As a 400 V breaker pole opens, the arc climbs from its contact fingers into a stack of fifteen plates, which must draw it in, cool it and split it until its voltage exceeds the phase peak of 327 V, at roughly 25 V for each gap. The plates stand at 6.5 mm pitch between two insulating cheeks 75 mm apart and 3 mm thick, each with slots of 2.6 x 10 mm for every plate at two levels, 36 mm apart; measured from the middle of the lower slots, the horns of the finger pack, 60 mm wide, stay at least 21 mm below, and a fibre baffle lies 52.5 mm above. With three poles to a breaker, 900,000 plates are needed a year.

Fifteen plates make fourteen gaps, and 14 x 25 V = 350 V, just above the 327 V peak. They are of mild steel, DC01, because the arc's own field pulls it toward magnetic metal; copper would not attract it. At this number a blank from every press stroke is the cheapest form.

A thickness of 2.5 mm leaves 4 mm between plates. The plate fills the chute's 75 mm and is 64 mm high, from 7 mm above the horns to 2.5 mm below the baffle. Its notch is 62 mm wide at the foot, so it spans the whole finger pack, and narrows over 33 mm to a rounded top, which leads the arc up to the middle.

Two tenons on each side, 10 mm wide and 3 mm long, fill the cheeks' slots. Small barbs bite 0.2 mm into the slots' ends, so the stack holds together without screws. Five micrometres of nickel keep off rust.

The part in OpenSCAD (millimetres):

```openscad
// Splitter plate. y = 0 is its foot, 14 below the middle of the cheeks' lower slots.
// SPLITTER_Z and TENONS are heights above the breaker's feet.

$fn = 96;

BARB = 0.2;  // how far a barb bites into a moulding
SPLITTER_T = 2.5;
SPLITTER_Z = [240, 304];
TENONS = [254, 290];
CHUTE_INSIDE = 37.5;
CHEEK_T = 3;
TENON_W = 10;
ARC_NOTCH = [31, 30];  // half its width, height of its crown's centre
NOTCH_R = 3;
CORNER_R = 1.5;
eps = 0.01;

foot = SPLITTER_Z[0];
top = SPLITTER_Z[1];
half = CHUTE_INSIDE;

// Two saw teeth on the edges of a tongue along y, which rise from start to end.
module barbs(half, start, end) {
    polygon([
        [-half, start],
        [half, start],
        [half + BARB, end],
        [-half - BARB, end]
    ]);
}

// A pointed arch with a round crown, open at the foot.
module notch() {
    hull() {
        polygon([[-ARC_NOTCH[0], 0], [ARC_NOTCH[0], 0], [0, ARC_NOTCH[1]]]);
        translate([0, ARC_NOTCH[1]]) circle(r = NOTCH_R);
    }
    translate([-ARC_NOTCH[0], -1]) square([2 * ARC_NOTCH[0], 1 + eps / 100]);
}

module plate() {
    offset(r = CORNER_R) offset(delta = -CORNER_R)
        difference() {
            translate([-half, 0]) square([2 * half, top - foot]);
            notch();
        }
}

linear_extrude(height = SPLITTER_T, center = true)
    union() {
        plate();
        for (z = TENONS) translate([0, z - foot]) {
            for (hand = [-1, 1])
                translate([hand * (half - CHEEK_T), 0])
                    square([4 * CHEEK_T, TENON_W], center = true);
            for (turn = [-90, 90])
                rotate(turn) barbs(TENON_W / 2, -half - CHEEK_T, -half - 1);
        }
    }
```
